An M12 x 1.75 adjusting screw in a tool holder must stay where the user sets it, through vibration and 80 bar coolant, yet still turn with a 5 mm hexagon key. Design the small plug that gives it this drag.

The plug sits in a round, flat-bottomed pocket in the screw's side, 3 mm across. Measured from the screw's axis, the pocket's floor is at 2.8 mm. The crests of the surrounding steel thread pass at 5.05 mm and its roots at 6 mm. The plug must stay in its pocket while the screw is handled and started in the thread. It should survive repeated adjustment without harming the steel. 3,000 a year are needed.

Drag without damage calls for something much softer than the thread, so the plug is nylon, PA6, turned and parted off from rod.

It is 3 mm long. From the pocket's floor its tip reaches 5.8 mm from the axis, so the thread's crests press about 0.7 mm into it while 0.2 mm stays free at the roots. The nylon takes the thread's shape and rubs on it at every setting.

The diameter is 3.1 mm, a 0.1 mm press in the pocket, which holds the plug until the surrounding thread shuts it in. Both ends have a 0.4 mm chamfer: one leads into the pocket, the other helps the first thread crest ride up. With both ends alike, it can't be fitted the wrong way round.

The part in build123d (millimetres):

```python
"""Locking plug. z = 0 is its foot, on the pocket's floor, 2.8 mm from the screw's axis; z points outwards."""

from build123d import *

PLUG_D, PLUG_L, PLUG_CHAMFER = 3.1, 3, 0.4

with BuildPart() as plug:
    with BuildSketch():
        Circle(PLUG_D / 2)
    extrude(amount=PLUG_L)
    chamfer(plug.edges().filter_by(GeomType.CIRCLE), PLUG_CHAMFER)

result = plug.part
```
